Thrust of 2.3 kN has to pass from the end of a square ratchet bar to a crossbar that travels over a fixed tube former. Take the middle of the bar's top front edge as datum: the bar is 9.525 mm square, has a spring ball standing 0.8 mm out of its top 6.5 mm behind the edge, and is drawn up by a 3 mm plate with two M4 screws 17 mm apart, 7 mm behind the edge. The crossbar, 26 × 6 mm, lies with its underside 18 mm up and its centre 78.5 mm ahead, where an M8 wing screw enters it from above; its blocks take the load level with the datum. Fixed parts below reach 16.5 mm up, and at full stroke the former comes within 10.8 mm of the bar's end. Yearly need: 20,000, for site use.

The load must climb over the former and come down again, so the shape is an arch, governed by bending. It is drop forged in C45 with 3.5° of draft, machined from underneath in one set-up, toughened and zinc plated.

- **Arch:** its underside is 18.5 mm up, 2 mm clear of the fixed parts. It is 30.5 mm wide and at least 9 mm deep: 2300 × 23 mm gives about 135 MPa.
- **Crossbar seat:** a shoulder 5.5 mm high takes the thrust on the crossbar's rear edge. A tongue 45 mm wide and 5 mm thick lies on top against tilting, with a 9 mm hole for the wing screw. It is the weakest section: 2300 × 21 mm gives about 260 MPa.
- **Bar slot:** 9.725 mm wide, closed at the front so that the bar pushes on its end wall, with relief for the bar's corners. The leg stops 0.4 mm short of the bar's underside, so that the plate clamps the bar.
- **Dimple:** the ball clicks into it when the bar is home.

The part in FreeCAD (millimetres):

```python
"""Moving adapter. The brief's datum, the bar's top front edge, lies at y = 135.5, z = 0; y runs rearward along the bar."""

from math import radians, tan
import FreeCAD as App
import Part
from FreeCAD import Vector

M4 = 4
M4_DRILL = 3.3
M8_HOLE = 9
TAP_DEPTH, DRILL_DEPTH = 7, 9  # blind M4 holes
BAR = 9.525  # 3/8 inch square
BAR_Y = 135.5
DETENT_AT = 6.5
DIMPLE = 1.05
NOSE_W = 46
FORGE_DRAFT = 3.5  # degrees, on the forging's sides
STOCK = 1
CROSS_Y = 57
CROSS_Z = 18
CROSS_T = 6
CROSS_W = 26
CROSS_TOP = CROSS_Z + CROSS_T
TONGUE_Y, TONGUE_W, TONGUE_FLARE, TONGUE_TOP = 45, 45, (69, 85), 29
ARCH_W, ARCH_TOP, ARCH_UNDER, ARCH_PARTING, SHOULDER_Y = 30.5, 27, 18.5, 24.5, CROSS_Y + CROSS_W / 2
LEG_Y, LEG_END, LEG_FOOT, BAR_SLOT = 131.5, 150.5, -BAR + 0.4, BAR + 0.2
CLAMP_X, CLAMP_Y, RELIEF = 8.5, 142.5, 4.763  # a spanner reaches the clamp screws from the side


def rounded_plan(outline, z, inset, radius):
    """The wire of a symmetric plan at height z, its corners rounded and its sides then moved in by inset."""
    points = [Vector(w / 2, y, z) for w, y in outline] + [Vector(-w / 2, y, z) for w, y in reversed(outline)]
    arcs = []
    for k, corner in enumerate(points):
        before = (corner - points[k - 1]).normalize()
        after = (points[(k + 1) % len(points)] - corner).normalize()
        n1 = Vector(before.y, -before.x, 0)  # outward normals of the two sides
        n2 = Vector(after.y, -after.x, 0)
        bend = radius if before.cross(after).z > 0 else -radius  # negative in a hollow corner
        centre = corner - (n1 + n2) * (bend / (1 + n1.dot(n2)))
        middle = (n1 + n2).normalize()
        r = bend - inset
        arcs.append(Part.Arc(centre + n1 * r, centre + middle * r, centre + n2 * r))
    edges = []
    for k, arc in enumerate(arcs):
        following = arcs[(k + 1) % len(arcs)]
        edges.append(arc.toShape())
        edges.append(Part.LineSegment(arc.EndPoint, following.StartPoint).toShape())
    return Part.Wire(edges)


def tapered(outline, z0, z1, angle, radius):
    """A symmetric plan, given as (width, y) stations at z0, that narrows toward z1."""
    inset = abs(z1 - z0) * tan(radians(angle))
    return Part.makeLoft([rounded_plan(outline, z0, 0, radius), rounded_plan(outline, z1, inset, radius)], True, True)


def side_profile(corners, rounds, width=2 * NOSE_W):
    """A side view (y, z) that runs right across. rounds gives corners, by their number, a radius."""
    points = [Vector(-width / 2, y, z) for y, z in corners]
    part = Part.Face(Part.makePolygon(points + points[:1])).extrude(Vector(width, 0, 0))
    for k, radius in rounds.items():
        corner = Vector(0, *corners[k])
        edge = min(part.Edges, key=lambda e: e.CenterOfMass.distanceToPoint(corner))
        part = part.makeFillet(radius, [edge])
    return part


def drilled(depth, position):
    """The room of an M4 tapping drill, up from position, with its point beyond depth."""
    r = M4_DRILL / 2
    point = Part.makeCone(r, 0, 0.3 * M4_DRILL, position + Vector(0, 0, depth))
    return Part.makeCylinder(r, depth, position).fuse(point)


def blind_thread(position):
    """The room of a blind M4 hole, up from position."""
    return Part.makeCylinder(M4 / 2, TAP_DEPTH, position).fuse(drilled(DRILL_DEPTH, position))


def arch_forging():
    plan = [(TONGUE_W, TONGUE_Y), (TONGUE_W, TONGUE_FLARE[0]), (ARCH_W, TONGUE_FLARE[1]), (ARCH_W, LEG_END)]
    foot, under = LEG_FOOT - STOCK, CROSS_TOP - STOCK
    lean = (ARCH_UNDER - foot) * tan(radians(FORGE_DRAFT))
    profile = side_profile([(TONGUE_Y, under), (SHOULDER_Y - 4, under), (SHOULDER_Y - 2, ARCH_UNDER), (LEG_Y, ARCH_UNDER), (LEG_Y + lean, foot),
                            (LEG_END, foot), (LEG_END, ARCH_TOP), (TONGUE_FLARE[1], TONGUE_TOP), (TONGUE_Y, TONGUE_TOP)],
                           {1: 2, 2: 2, 3: 3})
    upper = tapered(plan, ARCH_PARTING, TONGUE_TOP + 1, FORGE_DRAFT, 4)
    lower = tapered(plan, ARCH_PARTING, foot - 1, FORGE_DRAFT, 4)
    forging = upper.fuse(lower).common(profile)
    edges = [e for e in forging.Edges if e.BoundBox.ZMin > ARCH_PARTING + 1 and abs(e.CenterOfMass.x) > 1]
    return forging.makeFillet(1.5, edges)


# Milled: the crossbar's seat and shoulder, the leg's foot, and the slot for the 3/8 inch square
seat = Part.makeBox(2 * TONGUE_W, CROSS_W, 10, Vector(-TONGUE_W, SHOULDER_Y - CROSS_W, CROSS_TOP - 10))
foot_cut = Part.makeBox(2 * TONGUE_W, CROSS_W, 10, Vector(-TONGUE_W, LEG_END - CROSS_W, LEG_FOOT - 10))

half = BAR_SLOT / 2
front_left = Vector(-half, BAR_Y, LEG_FOOT)
front_right = Vector(half, BAR_Y, LEG_FOOT)
relief_left = Vector(-half, BAR_Y + RELIEF, LEG_FOOT)
relief_right = Vector(half, BAR_Y + RELIEF, LEG_FOOT)
end_left = Vector(-half, LEG_END, LEG_FOOT)
end_right = Vector(half, LEG_END, LEG_FOOT)
slot_outline = Part.Wire([
    Part.LineSegment(front_left, front_right).toShape(),
    Part.Arc(front_right, Vector(half + RELIEF / 2, BAR_Y + RELIEF / 2, LEG_FOOT), relief_right).toShape(),
    Part.LineSegment(relief_right, end_right).toShape(),
    Part.LineSegment(end_right, end_left).toShape(),
    Part.LineSegment(end_left, relief_left).toShape(),
    Part.Arc(relief_left, Vector(-half - RELIEF / 2, BAR_Y + RELIEF / 2, LEG_FOOT), front_left).toShape(),
])
bar_slot = Part.Face(slot_outline).extrude(Vector(0, 0, -LEG_FOOT))
arch = arch_forging().cut(seat).cut(foot_cut).cut(bar_slot)

for x in (-CLAMP_X, CLAMP_X):
    arch = arch.cut(blind_thread(Vector(x, CLAMP_Y, LEG_FOOT)))

# the ball clicks in here when the bar is right home
arch = arch.cut(drilled(DIMPLE - 0.3 * M4_DRILL, Vector(0, BAR_Y + DETENT_AT, 0)))

arch = arch.cut(Part.makeCylinder(M8_HOLE / 2, TONGUE_TOP - CROSS_TOP, Vector(0, CROSS_Y, CROSS_TOP)))

result = arch.removeSplitter()
Part.show(result)
```
